A drone's tailplane has thin skins that end just ahead of the elevator. Something must close them there and hold the hinges.

Seen from the centreline and the elevator's hinge line:
- The skins run to x = ±639.5. Their inner faces are 22.2 mm apart at 15 mm ahead of the hinge and 21.8 mm at 12 mm ahead. The skins end 6 mm ahead of it, where they are 20.8 mm apart.
- Ribs end 15 mm ahead of the hinge, at x = ±110, ±320, ±480 and ±625.
- Two hinge blocks at x = ±320 each have a tongue 8 × 8 mm and 3 mm long, which starts 12 mm ahead of the hinge.
- A frame for the elevator's servo is fixed to the front face near the middle.
- Each hinge brings up to 75 N.
- Weight this far aft upsets the balance. 12 are needed a year.

This is a long, narrow strip that is glued along both edges, so it is laser-cut from 3 mm birch plywood: light, straight and easy to bond to skins, ribs and blocks.

Its length is 1,279 mm, the skins' own. Its height is 21.7 mm, just under the 21.8 mm gap at its aft face, so a plain square-edged strip fits and the glue fills the slight taper. It can't slide in from behind, past skin edges 20.8 mm apart, so it is glued to the ribs before the skins go on. A bevel would gain nothing.

The thickness fills the 3 mm between the ribs' ends and the hinge blocks. Two openings of 8.15 mm square take the blocks' tongues with room for glue, and they fix each hinge in height and span. Both lie directly behind ribs, so the 75 N goes into a rib and hardly bends the strip. Varnish protects the wood.

CAD program (CadQuery, mm):

```python
"""Tail rear spar, drawn flat: x runs along the span from the centreline, y up from the hinge line's height,
and z forward from the aft face, which lies 12 mm ahead of the hinge line."""

import cadquery as cq

GLUE = 0.15
WEB_T = 3
TAIL_WEB = 21.7
TONGUE = (8, 8)
BOOM_X = 320
TAIL_HALF = 639.5
start = -TAIL_HALF
end = TAIL_HALF
high = TAIL_WEB
tongues = [-BOOM_X, BOOM_X]

spar = (
    cq.Workplane("XY")
    .center((start + end) / 2, 0)
    .rect(end - start, high)
    .extrude(WEB_T)
)
slots = (
    cq.Workplane("XY")
    .pushPoints([(x, 0) for x in tongues])
    .rect(TONGUE[0] + GLUE, TONGUE[1] + GLUE)
    .extrude(WEB_T)
)

result = spar.cut(slots)
```
